The spring balancer of a robot's shoulder is a steel barrel, 273 outside and 248 inside, with three nested coil springs. This piece closes its front and takes their whole push: 33.3 kN at the arm's forward limit, 13.7 kN at rest. It is never taken off.

From the barrel's end face, inwards (mm), the springs end at:

- outer spring, 242 outside, 24 wire: 4
- middle spring, 187 outside, 18 wire: 8
- inner spring, 144 outside, 15 wire: 12

Outer and middle spring must be kept central here. A steel rod guide passes through the middle and centres the inner one. It is 89.6 across from 12 inside to 12 outside, with a 112 shoulder behind that. The barrel hangs in the open in a welding shop. Make 200 a year.

Since it never comes off, I weld it to the barrel and weld the rod guide into it. S355 suits both. It is turned from a sawn disc, which is cheaper than a forging at 200 a year.

The inner face is a flight of steps. Each spring stands on a flat of its own, and the next step pilots its bore: 192 mm inside the outer spring's 194, and 149 inside the middle one's 151. The steps also make the disc thickest near the hole, 24 mm against 16 at the outer seat.

As a rough check I put all 33.3 kN on the inner spring's radius and count only 16 mm of thickness. Across a diameter, less the 90 hole, that gives about 100 MPa.

A 4 mm spigot, 0.4 under the barrel's bore, centres the cover for welding. The outer rim is bevelled on its inner side, 11 mm wide and 9 high. A rim that met the barrel flush and square would leave the weld, which alone holds the 33.3 kN, no groove to fill. With the bevel at the seam, the weld goes through nearly all of the barrel's 12.5 mm wall.

The model, in FreeCAD:

```python
"""Front cover. The barrel's end face lies at z = 320, and the barrel's inside toward -z."""

import FreeCAD as App
import Part
from FreeCAD import Vector

LEAD_IN = 0.5
BARREL_D = 273
BARREL_WALL = 12.5
BARREL_Z = (-188, 320)
SPRING_SEAT_Z = 316
SEAT_STEP = 4


class Spring:
    """At both ends it stands on a step of its own, so high, and the next step pilots its bore."""

    def __init__(self, outside, wire, step):
        self.outside = outside
        self.wire = wire
        self.step = step

    @property
    def pilot(self):
        return self.outside - 2 * self.wire - 2


OUTER_SPRING, MIDDLE_SPRING, INNER_SPRING = Spring(242, 24, 0), Spring(187, 18, SEAT_STEP), Spring(144, 15, 2 * SEAT_STEP)


def outline(points):
    """A closed outline."""
    return Part.Face(Part.makePolygon(points + points[:1]))


def broken(points, edge=LEAD_IN):
    """A turned profile (radius, z), anticlockwise, with a lead-in chamfer on each square outside corner."""
    points = [Vector(r, 0, z) for r, z in points]
    out = []
    for a, b, c in zip(points[-1:] + points[:-1], points, points[1:] + points[:1]):
        before, after = b - a, c - b
        square = abs(before.dot(after)) < 1e-6 and before.cross(after).y < 0
        if square and min(before.Length, after.Length) > 2 * edge:
            out += [b - before * (edge / before.Length), b + after * (edge / after.Length)]
        else:
            out.append(b)
    return out


BARREL_BORE = BARREL_D - 2 * BARREL_WALL
COVER_FIT = 0.4
FRONT_FACE = 332
WELD_GROOVE = (11, 9)  # width and height of the bevel on the rim's inner side, which the weld to the barrel fills
INNER_SEAT_Z, ROD_GUIDE_SPIGOT = SPRING_SEAT_Z - INNER_SPRING.step, 90  # the rod guide is welded into the front cover, and pilots the inner spring
FRONT_SEATS = [(spring.pilot / 2, SPRING_SEAT_Z - spring.step - rise) for spring in (MIDDLE_SPRING, OUTER_SPRING) for rise in (SEAT_STEP, 0)]
FRONT_COVER_PROFILE = broken([
    (ROD_GUIDE_SPIGOT / 2, INNER_SEAT_Z),
    *FRONT_SEATS,
    ((BARREL_BORE - COVER_FIT) / 2, SPRING_SEAT_Z),
    ((BARREL_BORE - COVER_FIT) / 2, BARREL_Z[1]),
    (BARREL_D / 2 - WELD_GROOVE[0], BARREL_Z[1]),
    (BARREL_D / 2, BARREL_Z[1] + WELD_GROOVE[1]),
    (BARREL_D / 2, FRONT_FACE),
    (ROD_GUIDE_SPIGOT / 2, FRONT_FACE),
])

result = outline(FRONT_COVER_PROFILE).revolve(Vector(0, 0, 0), Vector(0, 0, 1), 360)
Part.show(result)
```
